A short shaft passes a finger drive's torque from a gear hub to a crank and carries a magnet for an angle sensor. From the inner face of its first bearing, two 6 x 13 x 5 ball bearings with a 6 mm spacer between them fill the first 16 mm; the hub is held by a 2 mm cross pin at 26 mm, and the crank by another at 34.5 mm, turned 108 degrees from the first, with its outer face at 37 mm. The torque reaches 2 Nm, and the crank's rod pulls sideways with 110 N at 39 mm; the magnet, a disc 4 mm across and 2 mm thick, must face out of the inner end, and 100 shafts a year are wanted.

The bearings fix the diameter at 6 mm, so the question is whether the cross holes leave enough. At the hub's pin the side force bends the shaft with 110 x 13 mm = 1.4 Nm. With a 2 mm hole through it that is about 160 MPa, or near 200 MPa combined with the torque, if the force lay in the hole's plane. Stainless 303 bar typically yields at around 240 MPa, but annealed stock is guaranteed only 190, so this section is to be tested at the full 2 Nm. The steel turns cleanly and needs no coating that would upset the fits.

An 8 mm head, 4 mm long, bears on the first inner ring and has a recess 4.1 mm wide and 2 mm deep for the magnet. The bearing length is full size for a press fit. Beyond it the shaft is 0.01 mm smaller, so bearings, hub and crank slide over that part freely. The cross holes are drilled in a jig, which fixes their angle to each other.

CAD program (FreeCAD, mm):

```python
"""Crank shaft."""

import math
import FreeCAD as App
import Part
from FreeCAD import Vector

SHAFT_BEARING = (6, 13, 5)  # 686
LEVER_Y = (55, 61)
CRANK_ANGLE = -93
CRANK_T = 5
TOOTH_W = 5
HUB_L = 5
CHASSIS_Y = (34, 40)
SHAFT_SPACER = 6
SHAFT_SEAT = 2 * SHAFT_BEARING[2] + SHAFT_SPACER
SHAFT_HEAD = 8
TEETH_Y = 42.5
CROSS_PIN = 2
STOP_PIN_ANGLE = 15
MAGNET_SEAT = (4.1, 2)
Z = Vector(0, 0, 1)


def polar(r, angle):
    return r * math.cos(math.radians(angle)), r * math.sin(math.radians(angle))


def spin(profile):
    """Revolves (radius, z) about the z axis."""
    points = [Vector(r, 0, z) for r, z in profile]
    face = Part.Face(Part.makePolygon(points + points[:1]))
    return face.revolve(Vector(0, 0, 0), Z, 360)


PIN_Z = TOOTH_W + HUB_L / 2  # the hub's cross pin, from the gear's inner face
SHAFT_Y = CHASSIS_Y[1] - SHAFT_SEAT  # the shaft's head bears on the inner ring here
SHAFT_L, SHAFT_HEAD_L, SHAFT_R = LEVER_Y[1] - SHAFT_Y, 4, SHAFT_BEARING[0] / 2
CRANK_SHAFT = [(0, -SHAFT_HEAD_L), (SHAFT_HEAD / 2, -SHAFT_HEAD_L), (SHAFT_HEAD / 2, 0), (SHAFT_R, 0), (SHAFT_R, SHAFT_SEAT), (SHAFT_R - 0.005, SHAFT_SEAT + 1),
               (SHAFT_R - 0.005, SHAFT_L - 0.3), (SHAFT_R - 0.3, SHAFT_L), (0, SHAFT_L)]
SHAFT_PINS = [(TEETH_Y + PIN_Z - SHAFT_Y, 90 - STOP_PIN_ANGLE), (SHAFT_L - CRANK_T / 2, 90 - CRANK_ANGLE)]  # place and direction of each cross pin

part = spin(CRANK_SHAFT)
part = part.cut(Part.makeCylinder(MAGNET_SEAT[0] / 2, MAGNET_SEAT[1], Vector(0, 0, -SHAFT_HEAD_L), Z))
for z, angle in SHAFT_PINS:
    part = part.cut(Part.makeCylinder(CROSS_PIN / 2, 10, Vector(*polar(-5, angle), z), Vector(*polar(1, angle), 0)))

result = part
Part.show(result)
```
